Design the front and end walls of an outdoor IP54 transformer cabinet, 300 a year; they surround an 886.8×539.8 mm floor with 1.2 mm play, meet a flat back, and carry a rim and roof of 15 kg at 1059 mm above the floor's underside. Measured in mm from that underside and each wall's centreline, the front has an access cover centred at 566, its 13 wide seal enclosing 578×176, with, about its centre, 9.1 wide threaded inserts at 0, ±155 and ±310 in rows ±109 and at ±310 between, and M6 gutter studs at (0 and ±250, ±132) and (±334, ±60). The right end takes a filter at 188, a rating plate at 783 with 3.2 rivets at (±54.5, 39) and (0, −54.5), and M50 glands at 925, ±90 across; the left a filter at 880; filters snap into 177 squares, gripping up to 2.5.

Three walls have to stay rainproof and hold many bought fittings in place. I make them from one 2 mm DC01 sheet, laser cut flat with every opening, then folded and powder coated after welding. The front corners are then bends, with no seam to leak.

The inside measures 888 × 541 mm, the floor plus its play. Each end wall turns inward at the rear in a 31 mm lip. The back can lap behind the lips, so an error in the folds changes the lap and opens no gap.

The filter catches close on 2.5 mm. A 2 mm sheet leaves 0.5 mm for paint and tolerance, while 3 mm would not latch.

The access opening is 576 × 174 mm with 5 mm corners. Its edge stays 1 mm inside the seal, and about 3 mm of wall remains between the seal and the insert holes. Clearance holes are 50.4 mm for the glands, 6.6 mm for the gutter studs and 3.4 mm for the rivets.

CAD program (build123d, mm):

```python
"""Shell. Front and both end walls, with two lips that the back wall laps behind.

The solid stands on z = 0, the floor's underside. HEIGHT and the constants in _Z count from the ground, FOOT_H lower.
"""

from build123d import *

LENGTH, DEPTH, HEIGHT = 892, 545, 1150
SHEET, PLATE = 2, 4
BACK_W = 830
ROOF_STOP = 5
FOOT_H = 80
PANEL_Z = 646
SCREW_PITCH, SCREW_ROW = 155, 109
HATCH_L, HATCH_H = 576, 174  # the opening behind the panel
GUTTER_L = 686
GUTTER_H = 282
LONG_STUDS, SHORT_STUDS, STUD_EDGE = (-250, 0, 250), (-60, 60), 9
GLAND_D = 50
GLAND_Y = 90
GLAND_Z = 1005
LABEL = 118
LABEL_Z = 863
RIVET_HOLE, RIVET_EDGE, RIVET_DROP = 3.4, 4.5, 20
CLEAR = {4: 4.5, 6: 6.6, 8: 9, 10: 11, 12: 13.5}  # clearance holes by thread
RIVET_NUT = {6: (9.1, 13, 1.5, 21), 12: (16.1, 22, 2, 22)}  # hole, head across and high, length as set
INLET_Z = 268
OUTLET_Z = 960
CUTOUT = 177
PAINT = 0.5
RIM_Z = HEIGHT - SHEET - ROOF_STOP - PLATE
SIDES = (-1, 1)
PANEL_HOLES = [(i * SCREW_PITCH, j * SCREW_ROW) for j in (-1, 0, 1) for i in range(-2, 3) if j or abs(i) == 2]
LABEL_HOLES = [(s * (LABEL / 2 - RIVET_EDGE), LABEL / 2 - RIVET_DROP) for s in SIDES] + [(0, RIVET_EDGE - LABEL / 2)]
UP = (Align.CENTER, Align.CENTER, Align.MIN)


def on(faces, points, z=0):
    """Seats at these points of each face, z above it. A seat's z axis points out of the work."""
    return [face * Pos(x, y, z) for face in faces for x, y in points]


def behind(seats, grip):
    """The seats on the far side of the work."""
    return [seat * Pos(0, 0, -grip) * Rot(180, 0, 0) for seat in seats]


FRONT, END, HALF_TURN = Rot(90, 0, 0), Location(Plane.YZ.offset(LENGTH / 2)), Rot(0, 0, 180)
BOTH_WAYS = (Location(), HALF_TURN)
HATCH = Pos(0, -DEPTH / 2, PANEL_Z) * FRONT
LONG_GUTTERS = on([HATCH * turn for turn in BOTH_WAYS], [(0, GUTTER_H / 2)])
SHORT_GUTTERS = on([HATCH * turn * Rot(0, 0, 90) for turn in BOTH_WAYS], [(0, GUTTER_L / 2)])
GUTTER_STUDS = (on(LONG_GUTTERS, [(x, -STUD_EDGE) for x in LONG_STUDS])
                + on(SHORT_GUTTERS, [(x, -STUD_EDGE) for x in SHORT_STUDS]))
PANEL_SCREWS = on([HATCH], PANEL_HOLES)
GLANDS = on([END], [(s * GLAND_Y, GLAND_Z) for s in SIDES])
RATING_PLATE = END * Pos(0, LABEL_Z)
INLET, OUTLET = FILTERS = END * Pos(0, INLET_Z, PAINT), HALF_TURN * END * Pos(0, OUTLET_Z, PAINT)


def flat(length, width, thickness, corner=0, holes=(), d=0):
    """A plate on z = 0 with round corners and holes of one size."""
    with BuildPart() as p:
        Box(length, width, thickness, align=UP)
        if corner:
            fillet(p.edges().filter_by(Axis.Z), corner)
        if holes:
            with Locations(*holes):
                Hole(d / 2)
    return p.part


def frame(length, width, band, thickness, corner):
    """A band of even width round an opening of length x width."""
    with BuildPart() as p:
        with BuildSketch():
            RectangleRounded(length + 2 * band, width + 2 * band, corner + band)
            RectangleRounded(length, width, corner, mode=Mode.SUBTRACT)
        extrude(amount=thickness)
    return p.part


with BuildPart() as p:
    add(frame(LENGTH - 2 * SHEET, DEPTH - 2 * SHEET, SHEET, RIM_Z - FOOT_H, SHEET))
    with Locations((0, DEPTH / 2)):
        Box(BACK_W, 4 * SHEET, HEIGHT, align=UP, mode=Mode.SUBTRACT)
    with Locations((0, 0, -FOOT_H)):
        with Locations(*behind([HATCH], 0)):
            add(flat(HATCH_L, HATCH_H, SHEET, 5), mode=Mode.SUBTRACT)
        with Locations(*behind(FILTERS, PAINT)):
            add(flat(CUTOUT, CUTOUT, SHEET), mode=Mode.SUBTRACT)
        for seats, d in ((PANEL_SCREWS, RIVET_NUT[6][0]), (GUTTER_STUDS, CLEAR[6]),
                         (on([RATING_PLATE], LABEL_HOLES), RIVET_HOLE), (GLANDS, GLAND_D + 0.4)):  # gland hole M50
            with Locations(*seats):
                Hole(d / 2, 2 * SHEET)

result = p.part
```
